- When a fuse link operates, this pin shoots from its end contact and trips a switch.
- Datum: the guide bush's outer end, outward positive. The contact face is at +0.5 mm.
- Guide bush: 10.0 mm bore, 13 mm long. O-ring, 9.5 x 1.5 mm, in a groove 12.3 mm across at -3 to -5 mm.
- Housing behind the bush: bore at least 12.0 mm, floor at -55.7 mm.
- Spring on that floor: 7.8 mm outside, 91 mm free, 2.09 N/mm.
- Holding wire on the axis: 0.4 mm, its 0.7 mm head seated on the pin at -1 mm. It melts to release the pin; its current passes through pin and spring.
- Required: 0.5 to 1.5 J, at least 20 N when 20 mm beyond the contact, and at least 25 mm out in the end. It must stay out.
- Damp must not pass pin or wire.
- One stroke; 20,000 a year.

Armed, there are only 54.7 mm between the pin's tip and the housing floor. A solid pin of this 47 mm length would leave 7.7 mm for the spring, so the spring sits inside it.

- **Bore:** 8.2 mm, for the 7.8 mm spring.
- **Tip:** 1.5 mm thick, so the spring is held at 53.2 mm and pushes with 37.8 × 2.09 = 79 N. Over 32 mm that gives (79 + 12) / 2 × 0.032 = 1.46 J. 20 mm out, 34 N is left before friction.
- **Shank:** 9.8 mm across, which squeezes the O-ring by 17%. Its 44 mm length gives the 32 mm stroke, ending 30.5 mm beyond the contact.
- **Tail:** 11.8 mm across, with a square shoulder that stops on the bush. The spring still pushes with 12 N and keeps the pin out.

Free-cutting brass turns easily, conducts, and takes the dot of solder that seals the 0.45 mm wire hole.  The side of the shank is lacquered red.

CAD program (FreeCAD, mm):

```python
"""Striker pin. Hollow for the spring; the tail's square shoulder meets the guide bush at the end of the stroke.

z = 0 is the pin's tip, which lies at -1 mm from the brief's datum while armed; +z is outward.
"""

import FreeCAD as App
import Part
from FreeCAD import Vector

STROKE = 32  # the pin then stands 30.5 beyond the contact
PIN_D, PIN_BORE, PIN_TIP, PIN_CHAMFER, PIN_SUNK, TAIL_L = 9.8, 8.2, 1.5, 0.7, 1, 3
PLAY = 0.2  # pin in bush and housing
BUSH_L = 13
HOUSING_BORE = 12
WIRE_HOLE = 0.45
TAIL_D = HOUSING_BORE - PLAY
SHANK_L = BUSH_L - PIN_SUNK + STROKE
PIN_L = SHANK_L + TAIL_L

pin = Part.makeCylinder(PIN_D / 2, SHANK_L, Vector(0, 0, -SHANK_L))
pin = pin.makeChamfer(PIN_CHAMFER, [e for e in pin.Edges if e.CenterOfMass.z > -0.01])
tail = Part.makeCylinder(TAIL_D / 2, TAIL_L, Vector(0, 0, -PIN_L))
pin = pin.fuse(tail).removeSplitter()
bore = Part.makeCylinder(PIN_BORE / 2, PIN_L, Vector(0, 0, -PIN_TIP - PIN_L))
pin = pin.cut(bore)
wire_hole = Part.makeCylinder(WIRE_HOLE / 2, PIN_L + 2, Vector(0, 0, -PIN_L - 1))
pin = pin.cut(wire_hole)

result = pin
Part.show(result)
```
